- Keeps fingers and curtains off a rear propeller of a toy quadcopter.
- Datum: floor on the rotor's axis; x along the arm toward the craft's middle, z up, mm.
- Motor pod: 8.8 across at z 15, narrowing upward by 0.6° a side to its top at z 24.3. Below z 15 it has ribs out to 10.4 across.
- Arm: 5.4 wide at its underside, z 15, with its top at z 21; sides lean 2°.
- Propeller: 46 across, blade tips between about z 27 and 28.5; hub from z 25.
- Room: the foam wing comes within 28 of the axis; a foam foot within 25, but only below z 23.
- It goes on from above, after the foam, and must stay on in a 1 m fall.
- Sideways knocks of about 1 N must not push it into the blades.
- 200,000 a year.

A guard that is knocked daily should flex and recover, so it is PP, injection moulded in one piece.

The ring is 53 mm outside with a 1.3 mm wall, which leaves 2.2 mm to the blade tips and fits beside the wing. It spans z 27 to 31, so it covers the tips' height. Three struts, about 2 mm wide to spare the airflow, run low from the collar and curve up near the ring, passing about 2 mm from the tips.

The collar's bore follows the pod's taper, 0.09 mm tighter, so it wedges without play and stands on the pod's ribs. A slot straddles the arm and stops it turning. Two hooks beside the arm reach 0.6 mm under each edge and hold it down.

Between struts the ring is at its softest, an estimated 1.1 N/mm. A 1 N knock then takes about 0.9 of the 2.2 mm, to be tested.

The part in CadQuery (millimetres):

```python
"""Ring guard. About the rotor's axis, with x along the arm."""

import math
import cadquery as cq

DRAFT = 1
SEAT_DRAFT = 0.6
LEAD_IN = 0.3
FRAME_Z, FRAME_TOP = 15, 21
ARM_W = 5.4
POD_D = 8.8
RING_D, RING_WALL, RING_Z, RING_H = 53, 1.3, 27, 4
COLLAR_D, COLLAR_TOP, COLLAR_GRIP = 10.4, 23.8, 0.09
STRUTS, STRUT_ANGLE, STRUT_W, STRUT_H, STRUT_KNEE, STRUT_END = 3, 45, 2.1, 3.4, 11, 1.4  # the angle counts from the arm; the struts sweep wide of the blade tips
CLIP_REACH, CLIP_H, CLIP_PLAY, HOOK_L, HOOK_H, HOOK_BARB = 7.8, 3, 0.1, 2.2, 1.5, 0.6  # two hooks that snap under the arm
RIB = 0.85


def lean(height, angle=DRAFT):
    return height * math.tan(math.radians(angle))


def pod_radius(z):
    """A pod narrows both ways from the underside of its arm."""
    return POD_D / 2 - lean(abs(z - FRAME_Z), SEAT_DRAFT)


def strut_line(raised=0):
    """Underside of a guard's strut in radius and height, from the collar to the ring; raised gives its upper side."""
    end = (RING_D / 2 - (STRUT_END if raised else 0.1), RING_Z)
    return (
        cq.Workplane("XZ")
        .moveTo(0, FRAME_Z + raised)
        .lineTo(STRUT_KNEE, FRAME_Z + raised)
        .tangentArcPoint(end, relative=False)
    )


def collar_room():
    """The taper seat on the pod, and the slot that straddles the arm."""
    bore = lambda z: pod_radius(z) - COLLAR_GRIP / 2
    seat = (
        cq.Workplane("XZ")
        .polyline([(0, FRAME_Z), (bore(FRAME_Z) + LEAD_IN / 2, FRAME_Z), (bore(FRAME_Z + LEAD_IN), FRAME_Z + LEAD_IN), (bore(COLLAR_TOP), COLLAR_TOP), (0, COLLAR_TOP)])
        .close()
        .revolve(360, (0, 0, 0), (0, 1, 0))
    )
    slot = (
        cq.Workplane("XY", origin=(0, 0, FRAME_Z))
        .rect(CLIP_REACH - HOOK_L, ARM_W + 2 * CLIP_PLAY, centered=(False, True))
        .extrude(FRAME_TOP + 2 * CLIP_PLAY - FRAME_Z, taper=SEAT_DRAFT)
    )
    return seat.union(slot)


above_under = strut_line().lineTo(0, RING_Z).close().extrude(STRUT_W, both=True)
above_over = strut_line(STRUT_H).lineTo(0, RING_Z).close().extrude(STRUT_W, both=True)
foot, strut_top = STRUT_W / 2 + 0.1, RING_Z + 1
head = foot - lean(strut_top - FRAME_Z)
drafted = (
    cq.Workplane("YZ")
    .polyline([(-foot, FRAME_Z), (foot, FRAME_Z), (head, strut_top), (-head, strut_top)])
    .close()
    .extrude(RING_D, both=True)
)
strut = above_under.cut(above_over).intersect(drafted)

inner, catch = ARM_W / 2 + CLIP_PLAY, FRAME_Z - CLIP_PLAY
tip = ARM_W / 2 - HOOK_BARB
hook = (
    cq.Workplane("YZ", origin=(CLIP_REACH, 0, 0))
    .polyline([(inner, FRAME_Z), (inner, catch), (tip, catch), (tip, catch - LEAD_IN), (inner, FRAME_Z - HOOK_H), (inner + RIB, FRAME_Z - HOOK_H), (inner + RIB, FRAME_Z)])
    .close()
    .extrude(-HOOK_L)
)
clip = (
    cq.Workplane("XY", origin=(0, 0, FRAME_Z))
    .moveTo(POD_D / 3, inner)
    .rect(CLIP_REACH - POD_D / 3, RIB, centered=False)
    .extrude(CLIP_H, taper=SEAT_DRAFT)
    .union(hook)
)

# ring and collar
ring = (
    cq.Workplane("XZ")
    .polyline([
        (RING_D / 2 - RING_WALL, RING_Z),
        (RING_D / 2, RING_Z),
        (RING_D / 2 - lean(RING_H), RING_Z + RING_H),
        (RING_D / 2 - RING_WALL + lean(RING_H), RING_Z + RING_H),
    ])
    .close()
    .revolve(360, (0, 0, 0), (0, 1, 0))
)
guard = (
    cq.Workplane("XZ")
    .polyline([
        (0, FRAME_Z),
        (COLLAR_D / 2, FRAME_Z),
        (COLLAR_D / 2 - lean(COLLAR_TOP - FRAME_Z, SEAT_DRAFT), COLLAR_TOP - LEAD_IN),
        (COLLAR_D / 2 - LEAD_IN, COLLAR_TOP),
        (0, COLLAR_TOP),
    ])
    .close()
    .revolve(360, (0, 0, 0), (0, 1, 0))
)
for i in range(STRUTS):
    guard = guard.union(strut.rotate((0, 0, 0), (0, 0, 1), STRUT_ANGLE + i * 360 / STRUTS))
guard = guard.union(ring).union(clip).union(clip.mirror("XZ")).cut(collar_room())

result = guard
```
